- Closes the motor end of a robot arm's shoulder joint and turns the structure 90° into the arm's tube.
- Three needed a year.
- Datum: the joint's adapter face, z = 0, on the joint's axis.
- Adapter: pilot Ø51.2 × 1.5. Eight M2 × 10 screws on Ø59 fix this part, and the heads of eight others lie between them. A Ø2.5 dowel on the same circle stands 2.5 out of the face, 101.25° clockwise from the tube as seen from the closed end.
- Motor: Ø22, up to z = 46.5, with a lead whose plug is 5 × 2.5 mm.
- Lead hole: Ø7, for a slit grommet that shuts it round the lead. Breather: an M3 plug with a sintered disc.
- Tube: axis at z = 31, end face 27.5 from the joint's axis. Flange Ø48, spigot Ø39 × 1.4, eight M2 screws on Ø44, two Ø2.5 dowels on Ø43.5.
- Peak load: 14 N·m.
- The fixing screws must take full torque with a straight driver.
- Vacuum and dust.

Two jobs meet in one piece: a cover for the motor and a seat for the tube. The cup is of 7075-T6, Ø53 with a 1.5 mm wall and 49 mm high. I turn its bore and flange, and mill its outside, where a round pad stands out of the same metal.

The pad is Ø48, like the tube's flange. A recess 1.6 mm deep takes the 1.4 mm spigot, so the flanges meet first. A Ø30 opening joins cup and tube, so one breather vents both.

Two fixing screws lie under the pad. Because the pad is round, nearly 14 mm stays free above the flange there, enough to stand a 12 mm screw in from the side. Ø3 holes through the pad let the driver reach them straight. A third screw stands in front of the pad, where the tube's flange will cover it, so all eight are tightened before the tube goes on.

The load is mild: 14 N·m puts about 95 N on the farthest tube screw. Larger holes in the flange clear the other eight heads.

CAD program (CadQuery, mm):

```python
"""Upper corner housing. z = 0 is the joint's output face; the adapter's face, which is the brief's datum, lies at z = 62.5. The tube leaves along +x."""

import math
import cadquery as cq

PITCH = {2: 0.4, 2.5: 0.45, 3: 0.5, 4: 0.7}
TAP_DRILL = {2: 1.6, 2.5: 2.05, 3: 2.5, 4: 3.3}  # ISO metric coarse
CLEAR = {2: 2.4, 2.5: 2.9, 3: 3.4, 4: 4.5}
COUNTERBORE = {2: 4.2, 2.5: 5, 3: 6, 4: 8}
RUN_OUT = 3  # pitches that a hole is drilled past its thread
LEAD_IN = 0.3
DOWEL_TIGHT = 2.48
DOWEL_SLIP = 2.53
FLANGE_R, FLANGE_PCD, FLANGE_N = 33, 59, 16
FLANGE_DOWEL_AT = 78.75
ADAPTER_TOP, ADAPTER_PILOT_R, ADAPTER_PILOT_H = 62.5, 25.6, 1.5
CORNER_R, CORNER_WALL, CORNER_FLANGE_TOP, CORNER_BLEND = 26.5, 1.5, 65, 0.6
TUBE_AXIS, CORNER_ABOVE = 93.5, 18  # the tube's axis above z = 0, and the housing's top above that axis
PAD_R, PAD_BACK, PAD_FACE, PAD_BLEND = 24, 21.5, 27.5, 5
PAD_RECESS, PAD_OPENING_R, PAD_THREAD = 1.6, 15, 7
PAD_DRIVER_HOLE = 3  # through each cheek of the pad, for the driver of the flange screw under it
TUBE_R = 19.5
TUBE_PCD = 44
TUBE_N = 8
TUBE_DOWEL_DEPTH = 4
LEAD_HOLE_D = 7
LEAD_HOLE_Z = 102
BREATHER_Z = 80


def polar(r, angle):
    return r * math.cos(math.radians(angle)), r * math.sin(math.radians(angle))


def circle(pcd, n, start=0):
    return [polar(pcd / 2, start + k * 360 / n) for k in range(n)]


def radial(angle):
    """The plane for holes that point outward at an angle."""
    return cq.Plane(origin=(0, 0, 0), xDir=(*polar(1, angle + 90), 0), normal=(*polar(1, angle), 0))


def holes(points, d, start, end, plane="XY"):
    """Holes along the plane's normal, from start to end."""
    return cq.Workplane(plane).workplane(offset=start).pushPoints(points).circle(d / 2).extrude(end - start)


def tapped(points, m, start, end, plane="XY"):
    """Threads from start to end, with the tap drill's run-out beyond. Here all eight break out: four into the driver's holes, two into the cup, two at the pad's back above the cup."""
    drilled = end + math.copysign(RUN_OUT * PITCH[m], end - start)
    return holes(points, m, start, end, plane).union(holes(points, TAP_DRILL[m], start, drilled, plane))


FLANGE_HOLES = circle(FLANGE_PCD, FLANGE_N)
LINK_HOLES, MODULE_HOLES = FLANGE_HOLES[::2], FLANGE_HOLES[1::2]  # for the corner housing's screws; for the adapter's own
TUBE_HOLES, TUBE_DOWELS = circle(TUBE_PCD, TUBE_N, 180 / TUBE_N), circle(TUBE_R + PAD_R, 2)
UNDER_PAD = [(x, y) for x, y in LINK_HOLES if PAD_BLEND < x < PAD_FACE]
J1_CLOCK = 225  # turns the dowel hole of another joint's housing; no effect on this part
CORNER_DOWEL_AT = (FLANGE_DOWEL_AT + J1_CLOCK, FLANGE_DOWEL_AT - 180, FLANGE_DOWEL_AT)
LEAD_HOLE_AT, BREATHER_AT = (-112.5, -70, 70), (112.5, -112.5, 112.5)


def motor_cover(top):
    """The closed cup with its flange."""
    bore, step = CORNER_R - CORNER_WALL, ADAPTER_TOP + ADAPTER_PILOT_H + 0.2
    return (
        cq.Workplane("XZ")
        .moveTo(ADAPTER_PILOT_R, ADAPTER_TOP + LEAD_IN)
        .lineTo(ADAPTER_PILOT_R + LEAD_IN, ADAPTER_TOP)
        .lineTo(FLANGE_R - LEAD_IN, ADAPTER_TOP)
        .lineTo(FLANGE_R, ADAPTER_TOP + LEAD_IN)
        .lineTo(FLANGE_R, CORNER_FLANGE_TOP)
        .lineTo(CORNER_R + CORNER_BLEND, CORNER_FLANGE_TOP)
        .tangentArcPoint((CORNER_R, CORNER_FLANGE_TOP + CORNER_BLEND), relative=False)
        .lineTo(CORNER_R, top)
        .lineTo(0, top)
        .lineTo(0, top - CORNER_WALL)
        .lineTo(bore, top - CORNER_WALL)
        .lineTo(bore, step)
        .lineTo(ADAPTER_PILOT_R, step)
        .close()
        .revolve(360, (0, 0), (0, 1))
    )


def cover_holes(body, joint):
    """The flange takes eight screws and lets the heads of the module's own eight through. A breather vents cover, joint and tube."""
    return (
        body.cut(holes(LINK_HOLES, CLEAR[2], ADAPTER_TOP, CORNER_FLANGE_TOP))
        .cut(holes(MODULE_HOLES, COUNTERBORE[2], ADAPTER_TOP, CORNER_FLANGE_TOP))
        .cut(holes([polar(FLANGE_PCD / 2, CORNER_DOWEL_AT[joint])], DOWEL_SLIP, ADAPTER_TOP, CORNER_FLANGE_TOP))
        .cut(holes([(0, LEAD_HOLE_Z)], LEAD_HOLE_D, 0, FLANGE_R, radial(LEAD_HOLE_AT[joint])))
        .cut(holes([(0, BREATHER_Z)], 3, 0, FLANGE_R, radial(BREATHER_AT[joint])))
    )


def pad_block(bottom, top):
    """The pad and its blend into the cup."""
    x = PAD_BACK - PAD_BLEND
    y = math.sqrt((CORNER_R + PAD_BLEND) ** 2 - x**2)
    return (
        cq.Workplane("XY", origin=(x * CORNER_R / (CORNER_R + PAD_BLEND), 0, bottom))
        .box(PAD_FACE, 2 * PAD_R, top - bottom, centered=(False, True, False))
        .cut(holes([(x, y), (x, -y)], 2 * PAD_BLEND, bottom, top))
        .cut(holes([(0, 0)], 2 * CORNER_R - CORNER_WALL, bottom, top))
    )


joint = 1
axis = TUBE_AXIS

top, pad = axis + CORNER_ABOVE, cq.Plane.named("YZ", origin=(0, 0, axis))
housing = (
    pad_block(axis - PAD_R, top)
    .intersect(cq.Workplane(pad).circle(PAD_R).extrude(PAD_FACE))
    .union(cq.Workplane(pad).workplane(offset=PAD_BACK).circle(PAD_R).extrude(PAD_FACE - PAD_BACK))
    .cut(holes([(0, 0)], 2 * (CORNER_R - CORNER_WALL), ADAPTER_TOP, top - CORNER_WALL))
    .union(motor_cover(top))
    .cut(holes([(0, 0)], 2 * TUBE_R, PAD_FACE - PAD_RECESS, PAD_FACE, pad))
    .cut(holes([(0, 0)], 2 * PAD_OPENING_R, 0, PAD_FACE, pad))
    .cut(tapped(TUBE_HOLES, 2, PAD_FACE, PAD_FACE - PAD_THREAD, pad))
    .cut(holes(TUBE_DOWELS, DOWEL_TIGHT, PAD_FACE, PAD_FACE - TUBE_DOWEL_DEPTH, pad))
    .cut(holes(UNDER_PAD, PAD_DRIVER_HOLE, axis - PAD_R, axis + PAD_R))
)

result = cover_holes(housing, joint)
```
